- Upright fixed tail surface on a 27 mm carbon boom; it also houses two servos. 100 a year.
- Datum: y aft from the spinner's tip, z up from the boom's axis.
- A carbon post, 8 across, stands at y = 2041 and runs on into a cap above the fin. The cap's underside, a tailplane section, lies at about z = 260.
- Rudder hinge line: y = 2152. The rudder's nose is round about it, with a radius of 5.4. Two hinge tabs, 6.8 × 3 and reaching 15 ahead, at z = 44 and 190.
- Rudder servo, 30 × 30 × 10: upright shaft at y = 2092, z = 95. Tailplane servo, 23.5 × 17 × 8: cross shaft at y = 2056, z = 192. Both go in from the right, under a screwed cover. Tapping screws of 2.2 hold the rudder servo at y = 2064 and 2102, z = 113, and the tailplane servo at y = 2056, z = 171.5 and 201.
- Leads rise from the boom at y = 2078.
- Loads: 15 N sideways, 26 N up or down from the tailplane.
- Every 8 g here shifts the aircraft's balance by 1 mm.

Weight this far aft costs balance, so the fin is a hollow ASA shell with 0.9 mm walls, and the carbon post takes the bending. It is solid at the foot up to z = 16, round the post below z = 46 and above z = 234, and round the hinge pockets; small blocks take the servos' screws.

Its chord runs from 203 mm at the root to 169 mm at the top, rudder included, at 11% thickness. That gives about 20 mm of depth for the 10 mm rudder servo.

The servo opening weakens the right side. Two upright webs, 1.2 mm thick, carry its front and rear edges, and two 7 mm pillars from the far wall take the cover's screws.

It is printed lying on its rear wall, so the beads run from root to top, along the bending. The cell's front end closes in a 45° roof and needs no support there. The foot is hollowed to sit on the boom; the top follows the cap, so the glue between them is an even 0.15 mm thick. The cap is 20 mm wide and stands out past the fin's sides by 0.6 mm or more.

The part in CadQuery (millimetres):

```python
"""Fin. Runs up to the tailplane; its shut top has the shape of the cap's underside."""

import cadquery as cq

GLUE = 0.15  # bond line
PILOT = 1.8
POD_END = 1172
BOOM = ((POD_END, 16), (1262, 16), (1960, 13.5), (2190, 13.5))  # y, radius
FIN = ((7, 1997), (250, 2031), 2200)  # z and leading edge at root and top; trailing edge
FIN_FOIL = (0.11, 0, 0.6)
FIN_WALL = 0.9
FIN_FOOT = ((1990, 13.2), (2004, 13), (2015, 11.7), (2030, 10.2), (2057, 9.3), (2090, 10.2), (2120, 11.8), (2150, 13))  # y, z, leaves a land beside the boom
FIN_POST, FIN_LEAD_Y = (2041, 8, 270), 2078  # y, diameter and top of the carbon post; where the leads enter
FIN_ROOT, FIN_HEAD = 46, 234  # the fin is solid round its post below the first height and above the second
FIN_FLOOR, FIN_LID = 16, 2  # it is hollow from this height to so far under its top
RUDDER_Y = 2152
RUDDER_R = 5.4
RUDDER_LUGS = (44, 190)
RUDDER_HORN_Z = 95
RUDDER_HINGE = (6.8, 15, 3.04)  # width, length ahead of the pin, thickness
FIN_HATCH = ((2056, 88), (2112, 88), (2112, 210), (2047.6, 210))  # y, z of the opening in the right side
FIN_WEBS, FIN_WEB, FIN_VENT_Z = (2045.5, 2112.4), 1.2, 150  # front faces and thickness of the webs beside it; height of their vents
TAIL = (275, 165, 130, 18)  # half span, root chord, tip chord, sweep of the leading edge
TAIL_FOIL, TAIL_SETTING = (0.09, 0, 0.5), 6
TAIL_PIVOT = (2056, 267.5)  # the spar, on which the tailplane turns, lies just ahead of its aerodynamic centre
TAIL_SPAR_Y = 44
FIN_CAP, TAIL_ROOT = 10, 10.6  # half width of the tailplane's fixed middle; x where its moving halves begin
ELEVATOR_HORN_T, ELEVATOR_DROP = 3.04, 15.5  # thickness of the horn; its ball under the pivot
SERVO_TO_HINGE = 60
SERVO_LUGS = ((-28, -18), (10, -18))
SHORT_EARS = (-20.5, 9)


def block(x0, x1, y0, y1, z0, z1):
    return cq.Workplane().box(x1 - x0, y1 - y0, z1 - z0, centered=False).translate((x0, y0, z0))


def boss(d, start, end):
    way = cq.Vector(end) - cq.Vector(start)
    return cq.Workplane(obj=cq.Solid.makeCylinder(d / 2, way.Length, cq.Vector(start), way))


def along(place, distance):
    """The point so far along a seat's axis."""
    return place.origin + place.zDir * distance


def seat(at, way):
    return cq.Plane(origin=at, normal=way)


def prism(points, plane, start, end):
    """A flat shape laid on a plane, and drawn along the plane's normal."""
    return cq.Workplane(plane).workplane(offset=start).polyline(points).close().extrude(end - start)


def hit(shape, start, way):
    """The seat where a line first meets a shape, facing back along the normal."""
    start, way = cq.Vector(start), cq.Vector(way)
    solid = shape.val()
    inside = cq.Edge.makeLine(start, start + way * 100).intersect(solid)
    vertex = min(inside.Vertices(), key=lambda v: (v.Center() - start).Length)
    face = min(solid.Faces(), key=lambda f: f.distance(vertex))
    normal = face.normalAt(vertex.Center())
    return seat(vertex.Center(), normal if normal.dot(way) < 0 else normal * -1)


def foil_point(foil, chord, u, side, inset=0.0):
    """A point of a four-digit section, from its leading edge; side is 1 above and -1 below."""
    thick, camber, edge = foil

    def point(u):
        half = 5 * thick * (0.2969 * u ** 0.5 - 0.126 * u - 0.3516 * u ** 2 + 0.2843 * u ** 3 - 0.1036 * u ** 4)
        mean = camber / 0.16 * (0.8 * u - u * u) if u < 0.4 else camber / 0.36 * (0.2 + 0.8 * u - u * u)
        return cq.Vector(u * chord, (mean + side * half) * chord + side * edge * u)

    way = (point(u + 1e-5) - point(u - 1e-5)).normalized() if u else cq.Vector(0, side)
    return point(u) + cq.Vector(way.y, -way.x) * (side * inset)


def foil_side(foil, chord, lead, side, inset=0.0, end=None):
    last = 1 if end is None else (end - lead) / chord
    return [foil_point(foil, chord, last * (k / 16) ** 2, side, inset) + cq.Vector(lead, 0) for k in range(17)]


def foil_wire(plane, foil, chord, lead, inset=0.0, end=None):
    points = foil_side(foil, chord, lead, 1, inset, end)[::-1] + foil_side(foil, chord, lead, -1, inset, end)[1:]
    return cq.Workplane(plane).spline(points, parameters=list(range(len(points)))).close().val()


def boom_body(grow=0.0):
    profile = [(0, BOOM[0][0]), *[(r + grow, y) for y, r in BOOM], (0, BOOM[-1][0])]
    return cq.Workplane("XY").polyline(profile).close().revolve(360, (0, 0, 0), (0, 1, 0))


def level(z):
    return cq.Plane(origin=(0, 0, z), xDir=(0, 1, 0), normal=(0, 0, 1))


def roof(ridge, top):
    """Section of what shuts a printed cell, up to this height. Its underside slopes at 45 degrees and needs no support, which couldn't be taken out."""
    return [(0, ridge), (12, ridge - 12), (12, top), (-12, top), (-12, ridge - 12)]


def fin_body(z0, z1, inset=0.0, end=RUDDER_Y - RUDDER_R - 0.8):
    (root, root_lead), (top, top_lead), tail = FIN
    leads = [(z, root_lead + (top_lead - root_lead) * (z - root) / (top - root)) for z in (z0, z1)]
    wires = [foil_wire(level(z), FIN_FOIL, tail - lead, lead, inset, end) for z, lead in leads]
    return cq.Workplane(obj=cq.Solid.makeLoft(wires, True))


ELEVATOR_FRAME = (-TAIL_ROOT - ELEVATOR_HORN_T, TAIL_PIVOT[0], TAIL_PIVOT[1] - ELEVATOR_DROP)  # its linkage is laid out from here


def tail_chord(x):
    """The tailplane's chord and leading edge."""
    half, root, tip, sweep = TAIL
    return root - (root - tip) * x / half, sweep * x / half


def above_fin():
    """All that lies over the cap's underside."""
    under = foil_side(TAIL_FOIL, *tail_chord(FIN_CAP), -1, -GLUE)[2:]
    return (
        cq.Workplane("YZ", origin=(-30, 0, 0))
        .spline(under)
        .lineTo(under[-1].x, 30)
        .lineTo(under[0].x, 30)
        .close()
        .extrude(60)
        .translate((0, -TAIL_SPAR_Y, 0))
        .rotate((0, 0, 0), (1, 0, 0), -TAIL_SETTING)
        .translate((0, *TAIL_PIVOT))
    )


def fin_window():
    return prism(FIN_HATCH, "YZ", -30, -5.5).edges("|X").fillet(6)


FIN_NOSE = cq.Plane(origin=(0, *FIN[0][::-1]), xDir=(-1, 0, 0), normal=(0, FIN[1][1] - FIN[0][1], FIN[1][0] - FIN[0][0]))  # across the leading edge
FIN_COVER_SEATS = [hit(fin_body(20, 240), (-50, y, z), (1, 0, 0)) for y, z in ((2059, 140), (2100, 200))]
RUDDER_SERVO_SEATS = [seat((-1, RUDDER_Y - SERVO_TO_HINGE + a, RUDDER_HORN_Z - b), (-1, 0, 0)) for a, b in SERVO_LUGS]
TAIL_SERVO_SEATS = [seat(cq.Vector(ELEVATOR_FRAME) + cq.Vector(7.5, 0, a - SERVO_TO_HINGE), (-1, 0, 0)) for a in SHORT_EARS]

post_y, post_d, post_top = FIN_POST
web, (width, length, thick) = FIN_WEBS[0], RUDDER_HINGE

room = (
    fin_body(FIN_FLOOR, post_top, FIN_WALL, RUDDER_Y - RUDDER_R - 2.2)
    .cut(above_fin().translate((0, 0, -FIN_LID)))
    .cut(prism(roof(-FIN_WALL - 0.3, 5), FIN_NOSE, -10, post_top))
    .cut(block(-20, 20, post_y - 5.2, web, 0, FIN_ROOT))
    .cut(block(-20, 20, FIN[0][1], web, FIN_HEAD, post_top))
)
for z in RUDDER_LUGS:
    room = room.cut(block(-20, 20, RUDDER_Y - length - 1.5, RUDDER_Y, z - thick / 2 - 1.8, z + thick / 2 + 1.8))
for y in FIN_WEBS:  # two vented webs carry the edges of the opening
    room = room.cut(block(-20, 20, y, y + FIN_WEB, 0, post_top))
    room = room.union(boss(3, (3, y - 0.2, FIN_VENT_Z), (3, y + FIN_WEB + 0.2, FIN_VENT_Z)))
for place in RUDDER_SERVO_SEATS:
    at = place.origin
    room = room.cut(block(1, 20, at.y - 3.6, at.y + 3.6, at.z - 4, at.z + 4))
for place in TAIL_SERVO_SEATS:
    at = place.origin
    room = room.cut(block(at.x + 1.5, 20, at.y - 4, at.y + 4, at.z - 2.6, at.z + 2.6))

# they carry the cover, from the far wall
lower, upper = [boss(7, along(place, -FIN_WALL - 0.05), along(place, -25)) for place in FIN_COVER_SEATS]
pillars = lower.union(upper).intersect(fin_body(20, 237, FIN_WALL / 2, RUDDER_Y - RUDDER_R - 2.2))

fin = (
    fin_body(FIN[0][0], post_top)
    .cut(above_fin())
    .cut(prism([*FIN_FOOT, (FIN_FOOT[-1][0], 0), (FIN_FOOT[0][0], 0)], "YZ", -130, 130))
    .cut(boom_body(GLUE))
    .cut(room)
    .cut(fin_window())
    .union(pillars)
)
for z in RUDDER_LUGS:  # pockets for the hinges
    fin = fin.cut(block(-width / 2 - GLUE, width / 2 + GLUE, RUDDER_Y - length - GLUE, RUDDER_Y, z - thick / 2 - GLUE, z + thick / 2 + GLUE))
fin = fin.cut(boss(post_d + 0.2, (0, post_y, 0), (0, post_y, post_top)))
fin = fin.cut(boss(9, (0, FIN_LEAD_Y, 0), (0, FIN_LEAD_Y, 20)))
for place in (*RUDDER_SERVO_SEATS, *TAIL_SERVO_SEATS, *FIN_COVER_SEATS):
    fin = fin.cut(boss(PILOT, along(place, 0), along(place, -7.6)))

result = fin
```
